- The moving half of a robot elbow's end stops: it hangs under the outer arm and meets a buffer at each end of the swing.
- Datum: the arm's underside, with the dog 72 mm from the elbow axis. The arm there is cast aluminium, 18 mm thick up to a screw seat reached from inside; it may be pocketed.
- The link below passes 7 mm under the arm. Two urethane buffers on it, each 18 mm wide and flat, reach up to 1 mm under the arm.
- At each stop the buffer's face lies parallel to the dog's radial centreline, 6 mm to its side.
- Load: 73 N m, so 1.0 kN sideways, either way.
- 1,000 a year.

Flat buffers 6 mm either side of the centreline call for a plain block 12 mm wide. I make it 20 mm long, so that the 18 mm buffers bear fully, and let it hang 6 mm down: 1 mm clear of the link, with 5 mm of height on the buffer.

A screw alone shouldn't take 1.0 kN sideways, so the block is 16 mm high and 10 mm of it sits in a pocket in the arm. The force acts 8.5 mm from the middle of that depth; direct load and tilt together press the pocket's wall with about 34 MPa at the edge, which cast aluminium bears.

An M6 thread runs right through, and a screw from inside the arm draws the block up, so no head hangs below. It is milled from C45 flat bar, with 1 mm corners, and blackened.

The model, in FreeCAD:

```python
"""Elbow dog, the way up it hangs: z = 0 is its lower end, 6 mm below the arm's underside. The origin is on the screw's axis, 72 mm from the elbow's, and x is radial."""

import FreeCAD as App
import Part
from FreeCAD import Vector

ELBOW_DOG = (20, 12)
ELBOW_DOG_H = 6
ELBOW_DOG_SUNK = 10
ELBOW_DOG_TAP = 6

height = ELBOW_DOG_H + ELBOW_DOG_SUNK


def rounded(size, radius, height):
    x, y = size
    box = Part.makeBox(x, y, height, Vector(-x / 2, -y / 2, 0))
    corners = [e for e in box.Edges if abs(e.BoundBox.ZLength - height) < 0.01]
    return box.makeFillet(radius, corners)


dog = rounded(ELBOW_DOG, 1, height)
result = dog.cut(Part.makeCylinder(ELBOW_DOG_TAP / 2, height))
Part.show(result)
```
